A drone's spray tank and battery hang between its legs on two cross members. Design the cross member; 4,000 a year.

The origin is midway between the legs, level with the tank's top pads; x is sideways.
- Tank: M5 threads at x ±59, pointing up. Moulding scatter moves them by up to 2.2 mm across the tank. The battery's seat lies on top of this part and shares the screws.
- Legs: 18 mm tubes with axes through x ±130.4 at 27 mm above the origin. Going up they lean inward by 16.3°, seen from the front and from the side.
- Saddles over the legs bring M4 screws 17.5 mm either side of each axis, square to the leg.
- The two members share 16 kg, and three times that in a hard landing.
- Chemicals drip on it.

A hard landing puts 235 N on each member, 118 N at each tank screw. With the legs 70 mm farther out, the strap bends with 8.2 N·m. In 4 mm sheet, 52 mm wide, that is 69 MPa across the screw hole, and the middle sags about 3 mm. Sheet of 3 mm would sag 2.4 times as far.

One laser-cut blank with two bends does the whole job, so there are no joints to loosen. The 5052 alloy bends well at an inside radius of 4 mm and resists corrosion, and it is anodised.

The ears are 41 mm long and lean inward 16.3°, so they lie flat against the insides of the legs. Their 5.4 mm holes take clinch nuts, set on a line square to each leg. The tank's holes are 7.5 mm for M5, which takes up the moulding's scatter; flanged heads can cover them.

The model, in FreeCAD:

```python
"""Tank hanger."""

import math
import FreeCAD as App
import Part
from FreeCAD import Vector

CLINCH_HOLE = 5.4  # self-clinching nuts M4
CORNERS = [(1, 1), (-1, 1), (-1, -1), (1, -1)]
ARM_Z = 505
LOWER_PLATE_Z = -20
LEG_TOP = (102, 30)
LEG_TILT = 22.5
LEG_D = 18
SKID_Z = 14
CLAMP_SCREW_Y = 17.5
TANK_PAD_Z, TANK_SCREW_X = 361, 59
TANK_SCREW_HOLE = 7.5  # in hangers and battery seat: it takes up the tank's scatter of 2.2 across its inserts, and a flanged head covers it
HANGER_Y, HANGER_W, HANGER_T, HANGER_EAR, HANGER_CLAMP_Z = 58, 52, 4, 41, 388
HANGER_Z = TANK_PAD_Z


def sin(angle):
    return math.sin(math.radians(angle))


def cos(angle):
    return math.cos(math.radians(angle))


def tan(angle):
    return math.tan(math.radians(angle))


LEG_SPLAY = math.degrees(math.atan(tan(LEG_TILT) * cos(45)))
SKID_X = LEG_TOP[0] + (ARM_Z + LOWER_PLATE_Z - SKID_Z) * tan(LEG_SPLAY)


def on_leg(k, z):
    """The place of a clamp on leg k at height z: x along the leg, z outward."""
    i, j = CORNERS[k]
    run = (ARM_Z + LOWER_PLATE_Z - z) * tan(LEG_SPLAY)
    centre = Vector(i * (LEG_TOP[0] + run), j * (LEG_TOP[1] + run), z)
    along = Vector(-i * tan(LEG_SPLAY), -j * tan(LEG_SPLAY), 1).normalize()
    outward = Vector(i * cos(LEG_SPLAY), 0, sin(LEG_SPLAY))
    return App.Placement(centre, App.Rotation(along, outward.cross(along), outward, "ZXY"))


def inside_legs(z):
    """The x at which a plate lies against the inside of the right legs."""
    return SKID_X - (z - SKID_Z) * tan(LEG_SPLAY) - LEG_D / 2 / cos(LEG_SPLAY)


CLAMPS = [on_leg(k, HANGER_CLAMP_Z) for k in (0, 1)]
HANGER = Vector(0, HANGER_Y, HANGER_Z)


def clinch_holes(clamps, place):
    holes = []
    for clamp in clamps:
        inward = clamp.Rotation.multVec(Vector(0, 0, -1))
        for y in (CLAMP_SCREW_Y, -CLAMP_SCREW_Y):
            start = clamp.multVec(Vector(0, y, 0)) - place
            holes.append(Part.makeCylinder(CLINCH_HOLE / 2, LEG_D, start, inward))
    return holes


def bend_edges(shape, z):
    """The edges across the hanger at height z."""
    return [e for e in shape.Edges if abs(e.CenterOfMass.y) < 1e-4 and abs(e.CenterOfMass.z - z) < 1e-4]


HANGER_HOLES = [(TANK_SCREW_X, 0), (-TANK_SCREW_X, 0)]

x, t, bend = inside_legs(HANGER_Z), HANGER_T, 90 + LEG_SPLAY
tip = (x - HANGER_EAR * sin(LEG_SPLAY), HANGER_EAR * cos(LEG_SPLAY))
side = [(x, 0), tip, (tip[0] - t * cos(LEG_SPLAY), tip[1] - t * sin(LEG_SPLAY)), (x - t * tan(bend / 2), t)]
outline = side + [(-u, v) for u, v in side[::-1]]
points = [Vector(u, -HANGER_W / 2, v) for u, v in outline]
section = Part.Face(Part.makePolygon(points + points[:1]))

part = section.extrude(Vector(0, HANGER_W, 0))
part = part.makeFillet(t, bend_edges(part, t))
part = part.makeFillet(2 * t, bend_edges(part, 0))

tank_holes = [Part.makeCylinder(TANK_SCREW_HOLE / 2, t, Vector(u, v, 0)) for u, v in HANGER_HOLES]
part = part.cut(tank_holes + clinch_holes(CLAMPS, HANGER))

result = part
Part.show(result)
```
